We need 2,000 ceilings a year for the cold room of a laboratory fridge, wiped with 70% ethanol and backed by foam poured on top. With x from the centre line and y back from the front edge, which stands in a sealant-filled channel 8 deep, the ceiling closes a folded stainless wall with outer faces at x ±273.1 and y 696.6, rear corners rounded to an outside radius of 10.6, and a top edge 0.6 below the ceiling's underside. Two plastic ducts stand on it at x 0: an intake to the fans, 238 x 56 inside at y 458.5, which hands must not enter, and an outlet, 336 x 26 inside at y 678.5, that blows down into a space between y 661 and 696; a 90 g lamp hangs on M4 screws at x ±215, y 58.5, with its lead in a 16 mm tube at x 150.

Unlike a floor, a ceiling needs no fall, so a flat sheet with three folded edges is enough. It is 0.6 stainless 304, which takes ethanol and welds to the wall, punched on a turret press and bent.

The side and rear flanges hang 16 down outside the wall and lap it by 14.8, room for a seam weld. But they meet squarely, while the wall's rear corners are round: each corner is left with a gap of up to 4.4 that the weld can't close, and through it foam would reach the wall's top edge and run into the cold room. So the designer of the front channel's sealant is asked to fill both corners with it too, after welding and before the foam is poured: over the flanges' full depth of 16 and across the 0.6 slit above the wall, about 0.4 ml each. The flanges leave these pockets open below, where the nozzle goes in. The front has no flange, because that edge must slip into its channel.

The intake is left as a grille: 17 slots of 8 x 54. They guard the fans without a separate part, and their field of 232 x 54 stays inside the duct's bore. The outlet needs no guard against a fan, so it is one clear window of 336 x 24, lying wholly over the space it feeds.

The lead tube gets a 16.2 hole, just 0.1 clear all round, to hold the foam back. Two 5.6 holes take blind threaded bushes for the lamp.

The part in FreeCAD (millimetres):

```python
"""Liner ceiling.

The origin is the middle of the top face, with y toward the back and the flanges
hanging to -z; the front edge lies at y = -348.6. The places below are in the
cabinet's y, from the middle of its depth, where the front edge is at -338.5.
"""

import math

import FreeCAD as App
import Part
from FreeCAD import Vector

W = 697
D = 867
X, FRONT, BACK = W / 2, -D / 2, D / 2
FACE = FRONT + 83  # the cabinet's front, on which the gasket seals
T_LINER = 0.6
WALL = 76
LINER_X, LINER_FRONT, LINER_BACK = X - WALL, FACE + 12, BACK - WALL
CEILING_SIZE, CEILING_RIM = (2 * LINER_X + 4 * T_LINER, LINER_BACK - LINER_FRONT + 2 * T_LINER), 16
INTAKE, OUTLET, DUCT_WALL = (120, 242, 60), (340, 340, 30), 2  # air ducts through the roof: y, width, depth
VENT_W, VENT_PITCH = 8, 14
NUT_HOLE = 5.6
LAMP_Y, LAMP_L = -280, 450
CEILING_Y = (LINER_FRONT + LINER_BACK) / 2 + T_LINER
LAMP_LEAD = (150, LAMP_Y)
LAMP_SCREWS = [(s * (LAMP_L / 2 - 10), LAMP_Y) for s in (-1, 1)]
UP = Vector(0, 0, 1)


def fold(edge, depth, a, b, t):
    """Bend and flange along the sheet's edge at x = edge, from y = -a to y = b, with inside radius t."""
    def point(x, z):
        return Vector(edge + x, -a, z)

    def bend(radius):
        c = radius * math.sqrt(0.5)
        return Part.Arc(point(0, radius - 2 * t), point(c, c - 2 * t), point(radius, -2 * t)).toShape()

    outline = Part.Wire([
        bend(2 * t),
        Part.makeLine(point(2 * t, -2 * t), point(2 * t, -depth)),
        Part.makeLine(point(2 * t, -depth), point(t, -depth)),
        Part.makeLine(point(t, -depth), point(t, -2 * t)),
        bend(t),
        Part.makeLine(point(0, -t), point(0, 0)),
    ])
    return Part.Face(outline).extrude(Vector(0, a + b, 0))


def panel(w, h, t, depth):
    """A folded panel by its outside sizes, with flanges at the right, top and left."""
    side, top, bottom = w / 2 - 2 * t, h / 2 - 2 * t, h / 2
    sheet = Part.makeBox(2 * side, top + bottom, t, Vector(-side, -bottom, -t))
    # corner reliefs, which sealant closes before the foam is poured
    flanges = [
        fold(side, depth, bottom, top - t, t),
        fold(top, depth, side - t, side - t, t).rotated(Vector(), UP, 90),
        fold(side, depth, top - t, bottom, t).rotated(Vector(), UP, 180),
    ]
    return sheet.multiFuse(flanges).removeSplitter()


def pierce(seats, d, depth=20):
    """Tools for round holes at the seats, given in the cabinet's x and y."""
    return [Part.makeCylinder(d / 2, 2 * depth, Vector(x, y - CEILING_Y, -depth)) for x, y in seats]


def window(y, w, h, depth=4):
    return Part.makeBox(w, h, 2 * depth, Vector(-w / 2, y - CEILING_Y - h / 2, -depth))


def vents(count, y, length):
    r = VENT_W / 2
    s = length / 2 - r
    outline = Part.Wire([
        Part.makeLine(Vector(r, -s, -2), Vector(r, s, -2)),
        Part.Arc(Vector(r, s, -2), Vector(0, s + r, -2), Vector(-r, s, -2)).toShape(),
        Part.makeLine(Vector(-r, s, -2), Vector(-r, -s, -2)),
        Part.Arc(Vector(-r, -s, -2), Vector(0, -s - r, -2), Vector(r, -s, -2)).toShape(),
    ])
    slot = Part.Face(outline).extrude(Vector(0, 0, 4))
    return [slot.translated(Vector((i - (count - 1) / 2) * VENT_PITCH, y - CEILING_Y, 0)) for i in range(count)]


ceiling = panel(*CEILING_SIZE, T_LINER, CEILING_RIM)
openings = vents(INTAKE[1] // VENT_PITCH, INTAKE[0], INTAKE[2] - 3 * DUCT_WALL)  # the fans' guard
openings.append(window(OUTLET[0] - DUCT_WALL / 2, OUTLET[1] - 2 * DUCT_WALL, OUTLET[2] - 3 * DUCT_WALL))
openings += pierce(LAMP_SCREWS, NUT_HOLE)
openings += pierce([LAMP_LEAD], 16.2)

result = ceiling.cut(openings)
Part.show(result)
```
